An output tube in a robot joint needs an extension at its rear that carries an encoder's magnet ring, runs in a bearing and lets cables through a 10.8 mm bore. Zero is the tube's rear end and forward is positive: the tube has a 12.4 mm pilot to 4.0 and an M13 × 0.5 thread from 4.0 to 11.5, and a shim of 11 × 12.2 mm, nominally 0.4 mm thick, lies against its end to set the ring's height when the part is tightened with 1.5 N m from behind. The 15 × 21 × 4 mm bearing sits from −4.3 to −0.3 with a fixed floor at −4.8, a board with a 15.8 mm hole lies from 5.9 to 6.9, the magnet ring (28.6 × 15.04 × 1 mm) belongs from 8.2 to 9.2, and a fast disc turns at 10.4. Annual quantity is 2,000.

The part is a sleeve with a disc at its front end, 14 mm long, turned from 6061-T6 because it carries almost no load. Journal and ring seat are cut in one chucking, so the magnet ring runs true to the bearing.

The 14.99 mm journal slides in the bearing and clears the board's hole by 0.4 mm. It also centres the magnet ring, which is bonded against the disc. That disc is 28.6 mm across and 0.8 mm thick, and stops 0.4 mm short of the fast one.

Inside, a 12.42 mm pilot fits the tube's plain end, and the thread ahead of it engages over 6 mm with a 1 mm wall round it. The step down to the 10.8 mm bore presses on the shim, so a thicker or thinner shim moves the ring.

A slot 2 mm wide and 1 mm deep across the rear end takes the key, since only that end can be reached.

CAD program (CadQuery, mm):

```python
"""Output ring carrier.

Zero is its own rear end, 4 mm behind the tube's, and forward is +z.
Names that end in _Z count from the joint's rear face, 5.8 mm behind the tube's end.
"""

import cadquery as cq

LEAD = 0.3  # lead-in of pilots and seats
PILOT_PLAY = 0.02  # added to the pilot bore
RING_SLIDE = 0.01
BORE = 10.8
BEARING_6702 = (15, 21, 4)
SMALL_JOURNAL_D = BEARING_6702[0] - RING_SLIDE
ENCODER_Z = 11.7
ENCODER_T = 1
READER_H, MAGNET_RING_T = 0.9, 1
OUTPUT_GAP = 0.4  # air gap over the reader chip on the board; a shim sets it within 0.05
OUTPUT_RING_Z = ENCODER_Z + ENCODER_T + READER_H + OUTPUT_GAP
OUTPUT_RING_D = 28.6
CARRIER_T = 0.8
CARRIER_Z = OUTPUT_RING_Z + MAGNET_RING_T
SLEEVE_Z, SLEEVE_THREAD, KEY_SLOT_W, KEY_SLOT_DEPTH = 1.8, 7, 2, 1  # the output ring's carrier is screwed home against the tube's end, with 1.5 N m
SHIM_T = 0.4
TUBE_D = 13
TUBE_END_D = 12.4
TUBE_Z = 5.8

SLEEVE_L, SHIM_AT = CARRIER_Z - SLEEVE_Z, TUBE_Z - SHIM_T - SLEEVE_Z
CARRIER_L = SLEEVE_L + CARRIER_T

key_slot = cq.Workplane("XY").box(OUTPUT_RING_D, KEY_SLOT_W, KEY_SLOT_DEPTH, centered=(True, True, False))

carrier = (
    cq.Workplane("XY")
    .circle(SMALL_JOURNAL_D / 2)
    .extrude(SLEEVE_L)
    .faces(">Z").workplane()
    .circle(OUTPUT_RING_D / 2)
    .extrude(CARRIER_T)
    .faces(">Z").workplane()
    .hole(BORE)
    .faces(">Z").workplane()
    .hole(TUBE_END_D + PILOT_PLAY, CARRIER_L - SHIM_AT)
    .faces(">Z").workplane()
    .hole(TUBE_D, SLEEVE_THREAD)
    .faces("<Z").edges()
    .chamfer(LEAD)
    .cut(key_slot)  # for the key that turns it
)

result = carrier
```
